- One of two toothed discs that together drive a pinned track. This one sits nearer the motor.
- The track has an 8 mm pitch and wraps 20 links to a turn, with its pins on a radius of 25.57. The teeth push on round knuckles of 3 mm diameter, in both directions.
- This disc runs on a bare stretch of knuckle 4.8 wide.
- The second disc will share this outline. There the teeth pass under a bar 2 mm outside the line between two pins.
- The coupling through the centre is 12 mm, with a flat 5.2 from its axis that turns the disc.
- Three M3 screws on a 21 mm circle hold it to hexagon pillars. The two discs' teeth must line up at assembly.
- Pull: 7.8 N at stall, possibly all on one tooth.
- 6,000 a year of each disc, for dry indoor use.

Twelve thousand outlines a year across the two discs justify a blanking die, so I stamp them from 2 mm aluminium 5052-H32 and change only the centre piercing.

The link's middle lies 25.26 mm from the axis, which puts the bar at 27.26. Teeth with a tip radius of 27 mm pass it by 0.26 mm. The roots are at about 24 mm, just clear of the knuckles. The tips are round and the flanks lean 18 degrees, so a knuckle can roll in and out. With 7.8 N at the tip, 3 mm above a root 3.7 mm wide, a tooth sees about 5 MPa.

The centre hole is 12.25 mm with a matching flat, and slips over the coupling. Three windows lighten the disc and leave broad spokes at the screws. A 3 mm hole in one spoke takes a peg that lines up the two discs.

The model, in CadQuery:

```python
"""Inner sprocket disc."""

from math import atan2, cos, degrees, hypot, radians, sin, sqrt, tan
import cadquery as cq

SHEET = 2
TEETH = 20
TOOTH_STEP = 360 / TEETH
WINDOW_R0, WINDOW_R1, WINDOW_CORNER = 11.5, 19, 1
LOCATOR_R, LOCATOR_D = 18, 3
WHEEL_HOLE_D = 3.2
ROOT_R, TIP_R, TIP_ROUND, ROOT_ROUND, FLANK_ANGLE = 24, 27, 1.2, 1.2, 18
TOOTH_APEX = TIP_R - TIP_ROUND + TIP_ROUND / sin(radians(FLANK_ANGLE))  # where the two flanks would meet
SPROCKET_SCREW_R, SPROCKET_WINDOW = 10.5, 66
COUPLING_D = 12
KEY_FLAT, KEY_PLAY = 5.2, 0.25  # flat from the axis, which keys the inner disc


def polar(r, angle):
    return r * cos(radians(angle)), r * sin(radians(angle))


def tooth_corners():
    """The sprocket's outline as corners: x, y."""
    half = degrees(atan2((TOOTH_APEX - ROOT_R) * tan(radians(FLANK_ANGLE)), ROOT_R))
    tooth = [(ROOT_R, -half), (TOOTH_APEX, 0), (ROOT_R, half)]
    return [polar(r, k * TOOTH_STEP + angle) for k in range(TEETH) for r, angle in tooth]


def toothed_disc():
    return (
        cq.Workplane("XY")
        .polyline(tooth_corners())
        .close()
        .extrude(SHEET)
        .edges("|Z")
        .filter(lambda e: hypot(e.Center().x, e.Center().y) > TIP_R)
        .fillet(TIP_ROUND)
        .edges("|Z")
        .filter(lambda e: hypot(e.Center().x, e.Center().y) < ROOT_R + 0.1)
        .fillet(ROOT_ROUND)
    )


def disc_openings(screw_r, window_angle):
    """Three windows, three screw holes between them, and the hole that lines two discs up."""
    half = window_angle / 2
    window = (
        cq.Workplane("XY")
        .moveTo(*polar(WINDOW_R0, -half))
        .threePointArc((WINDOW_R0, 0), polar(WINDOW_R0, half))
        .lineTo(*polar(WINDOW_R1, half))
        .threePointArc((WINDOW_R1, 0), polar(WINDOW_R1, -half))
        .close()
        .extrude(SHEET)
        .edges("|Z")
        .fillet(WINDOW_CORNER)
    )
    openings = (
        cq.Workplane("XY")
        .polarArray(screw_r, 0, 360, 3)
        .circle(WHEEL_HOLE_D / 2)
        .extrude(SHEET)
        .union(cq.Workplane("XY").center(LOCATOR_R, 0).circle(LOCATOR_D / 2).extrude(SHEET))
    )
    for angle in (60, 180, 300):
        openings = openings.union(window.rotate((0, 0, 0), (0, 0, 1), angle))
    return openings


def keyed_hole():
    r = (COUPLING_D + KEY_PLAY) / 2
    flat = KEY_FLAT + KEY_PLAY / 2
    x = sqrt(r**2 - flat**2)
    return (
        cq.Workplane("XY")
        .moveTo(-x, flat)
        .threePointArc((0, -r), (x, flat))
        .close()
        .extrude(SHEET)
        .faces(">Y")
        .edges("|Z")
        .fillet(SHEET / 2)
    )


result = toothed_disc().cut(disc_openings(SPROCKET_SCREW_R, SPROCKET_WINDOW)).cut(keyed_hole())
```
